Several things on a spraying drone hang from its 18 mm landing-gear tubes: the tank, the pump and the battery plug. This part is half of the clamp that holds them, ten to an aircraft or 3,000 a year, and it must work both against a second one and against a tank bracket that forms the other half and ends 0.5 mm short of the tube's axis. All the mating parts take M3 screws 13 mm to each side of the tube's axis, the pump's mounting bars are 11 mm wide along the tube and rest on the clamp's back 12 mm from the axis, and the worst load, in a landing on one side, is half of the full tank and battery at 2 g, 150 N; spray and rinse water reach it.

With three uses and 3,000 a year, a single shape is worth more than three fitted ones. It is a small block milled from 6061-T6 and anodised against the spray.

The block is 34 mm wide and 10 mm along the tube, which fits under the 11 mm bars. Its back is 12 mm from the axis, so 3 mm of metal remains behind the 18 mm half bore. For 150 N that is ample.

The inner face stops 0.5 mm short of the axis. Any pair then leaves a 1 mm gap, and the screws close on the tube before the halves can touch.

The two holes are plain 3.4 mm, not threaded. The same half therefore goes under a screw head, under a nut or against a threaded bracket. They leave 2.3 mm of metal to the bore and 2.3 mm to the end. The outer edges are rounded by 1 mm, since hoses and leads run close by.

The part in FreeCAD (millimetres):

```python
"""Tube clamp. Half a clamp for a leg or rail, whose axis is y; it lies on the +x side."""

import FreeCAD as App
import Part
from FreeCAD import Vector

CLEAR = {3: 3.4, 4: 4.5, 5: 5.5}
BOTH = (1, -1)
SPLIT = 0.5  # each half of a clamp stops this far short of the tube's axis
LEG_D = 18
TUBE_CLAMP_W, TUBE_CLAMP_H, TUBE_CLAMP_T, TUBE_CLAMP_SCREW = 34, 12, 10, 13


clamp = Part.makeBox(
    TUBE_CLAMP_H - SPLIT, TUBE_CLAMP_T, TUBE_CLAMP_W,
    Vector(SPLIT, -TUBE_CLAMP_T / 2, -TUBE_CLAMP_W / 2),
)
corners = [
    e for e in clamp.Edges
    if abs(e.CenterOfMass.x - TUBE_CLAMP_H) < 1e-6 and abs(e.BoundBox.YLength - TUBE_CLAMP_T) < 1e-3
]
clamp = clamp.makeFillet(1, corners)

clamp = clamp.cut(
    Part.makeCylinder(LEG_D / 2, TUBE_CLAMP_T + 2, Vector(0, -TUBE_CLAMP_T / 2 - 1, 0), Vector(0, 1, 0))
)
for side in BOTH:
    clamp = clamp.cut(
        Part.makeCylinder(CLEAR[3] / 2, TUBE_CLAMP_H + 1, Vector(0, 0, side * TUBE_CLAMP_SCREW), Vector(1, 0, 0))
    )

result = clamp.removeSplitter()
Part.show(result)
```
